- This part carries the free end of a 12 mm ball screw, 433 mm long, whose other end is fixed.
- Datum: the screw's axis, 25 mm above a flat aluminium floor.
- Bearing: 608, 22 mm outside and 7 mm wide, held on the screw. It must be free to shift 0.2 mm lengthways as screw and base warm up.
- Floor: two M8 threads, 26 mm each side of the axis and 9 mm behind the bearing's outer face, 10 mm deep.
- Room: 35.5 mm each side of the axis. A moving plate passes 13 mm above the axis, with a groove 40 mm wide that gives 20 mm there. Guide blocks come to 26 mm behind the bearing's outer face.
- Load: half the screw's weight and its whirl, some tens of newtons.
- Needed: 40 a year.

A floating bearing needs a straight bore and no shoulder. I bore 22 H7 right through the 20 mm thickness, with a lead-in at the outer end, so the outer ring can slide.

The block is milled from 6061 and is T-shaped from the front. The foot is 70 mm wide and stops 1 mm above the axis, where the screw heads sit, clear of the plate that passes at 13 mm. Only the middle, 36 mm wide, rises to 18 mm. It runs in the plate's groove with 2 mm to spare at each side and above. That leaves 7 mm of metal round the bore, ample for tens of newtons.

Two 9 mm holes take M8 screws. Their clearance lets the block be lined up with the screw before tightening. Behind the bearing the block ends 7 mm short of the guide blocks.

The model, in FreeCAD:

```python
"""Y end block. The screw's axis is y; y = 0 is the block's outer face, about 1 mm ahead of the bearing's."""

import FreeCAD as App
import Part
from FreeCAD import Vector

PY = Vector(0, 1, 0)
NY = Vector(0, -1, 0)
PZ = Vector(0, 0, 1)


def grid(us, vs):
    return [(u, v) for u in us for v in vs]


def about(half, middle=0):
    return (middle - half, middle + half)


CLEARANCE = {3: 3.4, 4: 4.5, 5: 5.5, 6: 6.6, 8: 9}
LEAD_IN = 0.5
BEARING_D = 22
SUPPORT_T, SUPPORT_HALF, SUPPORT_TOP_HALF, SUPPORT_BOLT = 20, 35, 18, 26  # EF10
FLOOR_Z = 10
Y_AXIS_Z = 35


def top(z, spots):
    """Seats on a face, each with z pointing out of it; likewise the one below."""
    return [(Vector(x, y, z), PZ) for x, y in spots]


def front(y, spots):
    return [(Vector(x, y, z), NY) for x, z in spots]


def both(half):
    """A symmetric outline from its right half."""
    return half + [(-x, z) for x, z in reversed(half)]


def plate(span, corners):
    """Extrudes an outline of corners (x, z) along y."""
    points = [Vector(x, span[0], z) for x, z in corners]
    outline = Part.makePolygon(points + points[:1])
    return Part.Face(outline).extrude(PY * (span[1] - span[0]))


def drilled(shape, seats, diameter, depth):
    return shape.cut([Part.makeCylinder(diameter / 2, depth, point, -out) for point, out in seats])


def bored(shape, seats, diameter, depth):
    """An H7 hole with its lead-in."""
    shape = drilled(shape, seats, diameter, depth)
    return shape.cut([Part.makeCone(diameter / 2 + LEAD_IN, diameter / 2, LEAD_IN, point, -out) for point, out in seats])


def cleared(shape, seats, size, depth):
    return drilled(shape, seats, CLEARANCE[size], depth)


CENTRE = [(0, 0)]
Y_SUPPORT = both([(SUPPORT_HALF, FLOOR_Z - Y_AXIS_Z), (SUPPORT_HALF, 1), (SUPPORT_TOP_HALF, 1), (SUPPORT_TOP_HALF, 18)])

part = plate((0, SUPPORT_T), Y_SUPPORT)
part = bored(part, front(0, CENTRE), BEARING_D, SUPPORT_T)  # its 608 floats
part = cleared(part, top(1, grid(about(SUPPORT_BOLT), [SUPPORT_T / 2])), 8, 26)

result = part
Part.show(result)
```
